Race marshals must see at a glance which way a small quadcopter points, so an upright marker goes on its roof, where it also meets the ground whenever the craft lands on its back. The seat is flat, 8.6 mm wide at most, and runs from 21.8 mm ahead of the frame's centre to 9.2 mm behind it, narrowing at both ends. Two 2.2 × 8 mm tapping screws come up through the 1.5 mm roof, 11 mm and 0.5 mm ahead of the centre. The storage tray allows 23 mm above the seat. Yearly need: 5,000.

Anything that stands highest on the roof will be landed on, so the marker should bend and recover. I mould it in TPU. It is low at the front and rises to about 16 mm at the rear, which gives a clear direction from the side and stays well inside the tray's limit.

The foot is up to 8 mm wide to sit inside the seat, and the flanks taper to a 1.5 mm top edge. All of it therefore draws from one cavity, parted at the foot. The rear face leans slightly forward. Each flank has two V notches. The seat comes to a point at the front, so the fin starts 21 mm ahead of the centre, where the seat is 1.9 mm wide and the foot 1.8 mm. If it started at 21.5 mm, the foot's front corners would overhang the seat by 0.5 mm a side.

The screws reach 6.5 mm into the fin. Their 1.7 mm pilot holes are 7.2 mm deep and end in a point, because the fin narrows upward and a blunt hole would leave too little wall at its end.

The part in build123d (millimetres):

```python
"""Fin."""

from build123d import *

PLAY = 0.2  # half the length of each V notch at its floor
FIN_ROWS = [(-21, 0.9, 1.2), (-18.2, 4, 4), (-7, 3.5, 10.8), (9, 2.2, 16.5)]  # the first row keeps the foot inside the seat's point
FIN_EDGE, FIN_EDGE_CHAMFER = 1.5, 0.4
FIN_BACK = [(0, 9, 0), (2, 9, 0), (0, 7.3, 16)]
FIN_NOTCHES = [(-17.4, 5.4), (-7, 11.6)]  # y and height of the V notches in each flank
NOTCH_X, NOTCH_L, NOTCH_REACH, NOTCH_FLOOR = 0.9, 4.2, 5, 0.9
FIN_SCREWS_Y = (-11, -0.5)
FIN_PILOT_D, FIN_PILOT_L, FIN_PILOT_POINT = 1.7, 5.2, 2
BOTTOM = (Align.CENTER, Align.CENTER, Align.MIN)


def both_sides(half):
    return [*half, *[(-x, y) for x, y in reversed(half) if x]]


def facet(corners):
    """The plane through three corners, facing up."""
    a, b, c = map(Vector, corners)
    normal = (b - a).cross(c - a)
    return Plane(a, z_dir=normal if normal.Z > 0 else -normal)


def level(z):
    return Plane.XY.offset(z)


def fin_pins():
    """The pilot holes, pointed like their screws."""
    with BuildPart() as pins:
        with Locations(*[(0, y) for y in FIN_SCREWS_Y]):
            Cylinder(FIN_PILOT_D / 2, FIN_PILOT_L, align=BOTTOM)
            with Locations((0, 0, FIN_PILOT_L)):
                Cone(FIN_PILOT_D / 2, FIN_PILOT_D / 4, FIN_PILOT_POINT, align=BOTTOM)
    return pins.part


with BuildPart() as fin:
    for y, half, height in FIN_ROWS:
        with BuildSketch(Plane.XZ.offset(-y)):
            Polygon(*both_sides([(half, 0), (FIN_EDGE / 2, height - FIN_EDGE_CHAMFER), (FIN_EDGE / 2 - FIN_EDGE_CHAMFER, height)]), align=None)
    loft(ruled=True)
    split(bisect_by=facet(FIN_BACK), keep=Keep.BOTTOM)
    for y, top in FIN_NOTCHES:
        for side in (1, -1):
            for z, x, half in ((top, NOTCH_X, NOTCH_L / 2), (NOTCH_FLOOR, NOTCH_X + FIN_EDGE / 2, PLAY)):
                with BuildSketch(level(z)):
                    Polygon((side * x, y - half), (side * NOTCH_REACH, y - half), (side * NOTCH_REACH, y + half), (side * x, y + half), align=None)
            loft(ruled=True, mode=Mode.SUBTRACT)
    add(fin_pins(), mode=Mode.SUBTRACT)

result = fin.part
```
